The spinning shell of our combat robot runs on a flat ring, driven and carried from below at three points. The ring is welded up from equal pieces, three a year, and you design one of them.

Datum is the spin axis. A rubber ring, 222 inside and 284 outside, is cemented to the flat underside; the supports touch it at about radius 125. Six braces, each 6.35 thick and spaced 60° apart, stand on top. Each has two hooks that reach down to the ring's underside at its rims, with their facing edges at radius 109.9 and 146.1. The braces are welded on and have to be spaced by the ring itself.

When the shell drops after a hit, one support pushes up with 950 N, at worst midway between two braces. The whole ring may weigh 1 kg. It turns at up to 865 rpm, indoors.

Three 120° arcs nest closely on a sheet, where a full ring would waste its middle. Each is laser cut from mild steel, tumbled to break its edges, and butt welded to the next.

The ring is 216 inside and 296 outside, so the rubber has a steel border of 3 inside and 6 outside. Notches 2 deep and 6.55 wide, in both rims at 30° either side of the arc's middle, take the braces' hooks with 0.1 of play a side. They set the spacing without a jig. The butt welds fall midway between braces, where a drop bends them hard, so they need full penetration.

Thickness is a compromise. At 3.18 the ring weighs 0.8 kg. With 950 N midway in the 120 mm between two braces, built in at both, the 36 mm left between notches sees 950 x 120 / 8 / 61 = 234 MPa, against a yield of 235. Twice the thickness would break the mass limit, so a hard drop may leave a slight set. That needs testing.

The model, in CadQuery:

```python
"""Track segment."""

import math

import cadquery as cq

THIN, THICK = 3.18, 6.35  # 1/8 and 1/4 in
CLOSE_PLAY = 0.1
BRACES, SEGMENTS = 6, 3
TRACK_OD = 296
TRACK_ID = 216
TRACK_NOTCH = 2  # in both rims, for each brace: it sets their spacing

half = 180 / SEGMENTS
c, s = math.cos(math.radians(half)), math.sin(math.radians(half))
r_in, r_out = TRACK_ID / 2, TRACK_OD / 2

segment = (
    cq.Workplane("XY")
    .moveTo(r_in * c, -r_in * s)
    .lineTo(r_out * c, -r_out * s)
    .threePointArc((r_out, 0), (r_out * c, r_out * s))
    .lineTo(r_in * c, r_in * s)
    .threePointArc((r_in, 0), (r_in * c, -r_in * s))
    .close()
    .extrude(THIN)
)
for d in (TRACK_ID, TRACK_OD):
    notches = (
        cq.Workplane("XY")
        .polarArray(d / 2, -180 / BRACES, 360 / BRACES, 2)
        .rect(2 * TRACK_NOTCH, THICK + 2 * CLOSE_PLAY)
        .extrude(THIN)
    )
    segment = segment.cut(notches)

result = segment
```
